In an ellipsometer, a polarizing optic turns about the light beam on a shaft that the light passes through. Distances run rearward along the axis from the front bearing's front face, which is level with the housing's face.

- Two bearings, 17 x 26 x 5 mm, lie at 0 to 5 and 34.4 to 39.4 mm. Their inner rings are 19.9 mm outside. A spring pushes the rear bearing's outer ring rearward with 40 N; the shaft must pass this force to the front bearing's inner ring.
- The optic's cell, 25.38 mm in diameter and 14 mm long, ends at -4 mm. A ring threaded 26.29 x 0.635 mm, 3 mm thick, holds it. The cell must run true and keep its angle.
- A motor rotor of 17.05 mm bore is glued on at 11 to 23 mm. A code disc's hub of 17.03 mm bore sits at 44 to 50 mm.
- Torque: 0.28 N m at most, at one turn a second.
- Light path: 12 mm or wider.
- Two such units stand on one beam, 80 mm apart.
- 90 a year.

Everything here must share one axis, so the shaft and the optic's cup are one turned piece. Both journals are cut in one chucking; the cup is then turned with the journal held in a collet. Stainless 303 machines well and needs no coating that would alter the fits.

The bearings and the light fix the tube. A 14 mm bore inside a 17.01 mm journal leaves a 1.5 mm wall. Peak torque stresses it by 280 × 8.5 / 4450 = 0.5 MPa.

The cup is 32 mm outside and bored 25.4 mm for the cell, with the ring's thread at its mouth. A radial M3 set screw holds the cell's angle. The cup stops 1 mm short of the housing, and only a 19.5 mm shoulder touches the front bearing, so it bears on the inner ring alone.

A circlip groove behind the rear bearing takes the spring's 40 N and draws that shoulder back. The overall length is 74 mm, which leaves 6 mm between neighbours at 80 mm pitch.

CAD program (build123d, mm):

```python
"""Hollow shaft."""

import math
from typing import NamedTuple
from build123d import *

RIGHT = (1, 0, 0)
SET = "ISO4026"
WASHER = {4: (4.3, 9, 0.8), 5: (5.3, 10, 1), 6: (6.4, 12, 1.6)}  # bore, outside, thickness
BEARING = {"625": (5, 16, 5), "634": (4, 16, 5), "688": (8, 16, 5), "6000": (10, 26, 8), "6803": (17, 26, 5)}  # bore, outside, width
SLIP = 0.02
JOURNAL_OVER = 0.01
LEAD_IN = 0.5


def frame(origin, z, x=None):
    """A place with its z along the given way."""
    return Location(Plane(origin=origin, x_dir=x, z_dir=z))


def each(frames, *places):
    """The same places in every one of the frames."""
    return [at * place for at in frames for place in places]


class Screws(NamedTuple):
    """A set of like screws. grip: from the head's seat to the start of the female thread; sunk: depth of the counterbore."""
    standard: str
    d: float
    length: float
    grip: float
    seats: list
    sunk: float = 0

    def on(self, *frames):
        """The set repeated in each of the frames."""
        return self._replace(seats=each(frames, *self.seats))

    def within(self, place):
        """The set as a piece that stands at place sees it."""
        return self.on(place.inverse())

    @property
    def size(self):
        return self.standard, self.d, self.length

    @property
    def washers(self):
        return each(self.seats, Pos(0, 0, -WASHER[self.d][2]))

    @property
    def nuts(self):
        return each(self.seats, Pos(0, 0, -self.grip))


WAVE_Z = 33
WAVE_H = 1.4
HOLLOW_D, ROTATOR_SEAT, ROTATOR_BEARING_W = BEARING["6803"]
CLIP_Z = WAVE_Z + WAVE_H + ROTATOR_BEARING_W
CLIP_T = 1
CLIP_GROOVE = 16.2
CLIP_SLOT = (CLIP_Z - 0.1, CLIP_Z + CLIP_T)  # inverted circlip AV 17, in the groove of DIN 471 for a shaft of 17
HOLLOW_BORE, HOLLOW_END, HOLLOW_SHOULDER, CUP_D, CUP_FRONT, CUP_FLOOR = 14, 50, 19.5, 32, -24, -4
OPTIC_D = 25.4
OPTIC_L = 14
OPTIC_THREAD = 26.29
OPTIC_THREAD_L = 7.5
RELIEF_W = 1.2
RELIEF_OVER = 0.3
OPTIC, OPTIC_SKIN = Pos(0, 0, CUP_FLOOR - OPTIC_L), OPTIC_D - SLIP
OPTIC_SCREW = Screws(SET, 3, 3, 0, [OPTIC * frame((OPTIC_SKIN / 2 + 3, 0, OPTIC_L / 2), RIGHT)], sunk=1)  # it keeps the optic's azimuth to the encoder's index


def outline(points):
    """A face through (x, y) or (x, y, corner radius)."""
    flat = [point[:2] for point in points]
    clockwise = sum((b[0] - a[0]) * (b[1] + a[1]) for a, b in zip(flat, flat[1:] + flat[:1])) > 0
    with BuildSketch(mode=Mode.PRIVATE) as face:
        Polygon(*(flat[::-1] if clockwise else flat), align=None)
        for x, y, radius in [point for point in points if len(point) == 3]:
            fillet(face.vertices().sort_by_distance((x, y, 0))[0], radius)
    return face.sketch


def rod(d, start, end, at=(Pos(),), mode=Mode.ADD):
    """A cylinder from start to end along the z of each place."""
    with Locations(*each(at, Pos(0, 0, (start + end) / 2))):
        Cylinder(d / 2, abs(end - start), mode=mode)


def bore(d, start, end, at=(Pos(),)):
    rod(d, start, end, at, Mode.SUBTRACT)


def turned(profile, mode=Mode.ADD, at=Pos()):
    """A profile of (diameter, z) revolved about the z of a place."""
    revolve(at * (Plane.XZ * outline([(d / 2, *rest) for d, *rest in profile])), Axis(at), mode=mode)


def tap_for_set_screws(screws, past=1):
    """Threads from the surface down past the tips of set screws that lie sunk below it."""
    bore(screws.d, screws.sunk, -screws.length - past, screws.seats)


def inside_thread(d, mouth, end):
    """The profile of a fine thread in a bore, from its mouth to the floor of its run-out."""
    last = end + math.copysign(RELIEF_W, mouth - end)
    return [(d, mouth), (d, last), (d + RELIEF_OVER, last), (d + RELIEF_OVER, end)]


thread_end, (groove_start, groove_end), journal = CUP_FRONT + OPTIC_THREAD_L, CLIP_SLOT, HOLLOW_D + JOURNAL_OVER
with BuildPart() as shaft:
    turned([*inside_thread(OPTIC_THREAD, CUP_FRONT, thread_end), (OPTIC_D, thread_end), (OPTIC_D, CUP_FLOOR), (HOLLOW_BORE, CUP_FLOOR), (HOLLOW_BORE, HOLLOW_END),
            (journal - 2 * LEAD_IN, HOLLOW_END), (journal, HOLLOW_END - LEAD_IN), (journal, groove_end), (CLIP_GROOVE, groove_end), (CLIP_GROOVE, groove_start), (journal, groove_start),
            (journal, 0), (HOLLOW_SHOULDER, 0), (HOLLOW_SHOULDER, -1), (CUP_D, -1), (CUP_D, CUP_FRONT + LEAD_IN), (CUP_D - 2 * LEAD_IN, CUP_FRONT)])
    tap_for_set_screws(OPTIC_SCREW)

result = shaft.part
```
